- Closes the switchgear cabinet in a vehicle's side; the main switch must work with it shut.
- Datum: middle of the doorway, seen from outside. The doorway is 320 wide x 300 high.
- M5 threads in the wall at x = -170, 0 and 170 on y = ±160, and at x = ±170 on y = 0.
- The switch's 6 mm square shaft comes straight out at x = -110, y = 49. Its padlockable handle, 48 x 48 mm, fits the standard hole for 22 mm controls, is held by a nut behind, and slips off the shaft.
- A foam gasket is bonded behind, set to 2 mm by steel rings at the screws.
- Flat wall for 175 mm up; other covers begin 195 mm to each side.
- Splashes and dust, IP54.
- 50 a year.

The handle has to stay on the hatch and leave its shaft when the hatch is pulled off. So the hatch carries it in one 22.3 mm hole at (-110, 49), and needs no hinge, which would swing the handle across the shaft.

The rest is a flat plate, 360 x 340 mm, laser-cut from 2.28 mm S235 and powder-coated. It laps the doorway by 20 mm all round, enough for a foam band with the screws along its middle, and stays 15 mm from the next covers. It weighs about 2.2 kg.

Eight screws in 5.5 mm holes hold it, at most 170 mm apart. They clamp on the steel rings, so the sheet stays flat. Corners are rounded to 10 mm.

CAD program (build123d, mm):

```python
"""Left hatch."""

from build123d import *

THIN = 2.28
CLEAR = {3: 3.4, 4: 4.5, 5: 5.5, 6: 6.6, 8: 9, 10: 11, 12: 13.5}  # ISO 273 medium


def grid(xs, ys):
    return [(x, y) for y in ys for x in xs]


def row(count, pitch):
    return [(k - (count - 1) / 2) * pitch for k in range(count)]


def both(size):
    return -size, size


OPENING_Z = 440
OPENING_W = 530
OPENING_H = 300
OPENING_LAP = 20
HATCH_W = 320  # middle doorways: isolator, fuses and contactors on the left; signal hub and brake release on the right
HATCH_SCREWS = grid(row(3, (HATCH_W + OPENING_LAP) / 2), both((OPENING_H + OPENING_LAP) / 2)) + grid(both((HATCH_W + OPENING_LAP) / 2), [0])
PANEL_HOLE = 22.3
SWITCH_Z = 489
SWITCH_AT, RELEASE_AT = grid(both(110), [SWITCH_Z - OPENING_Z])  # on the hatches
CUT = Mode.SUBTRACT


def holes(spots, diameter):
    with Locations(*spots):
        Circle(diameter / 2, mode=CUT)


SIDE_COVER = (OPENING_W + 2 * OPENING_LAP, OPENING_H + 2 * OPENING_LAP)
HATCH = (HATCH_W + 2 * OPENING_LAP, SIDE_COVER[1])


def flat_cover(size, screws, *switches):
    with BuildPart() as cover:
        with BuildSketch():
            RectangleRounded(*size, 10)
            holes(screws, CLEAR[5])
            if switches:
                holes(switches, PANEL_HOLE)
        extrude(amount=THIN)
    return cover.part


result = flat_cover(HATCH, HATCH_SCREWS, SWITCH_AT)
```
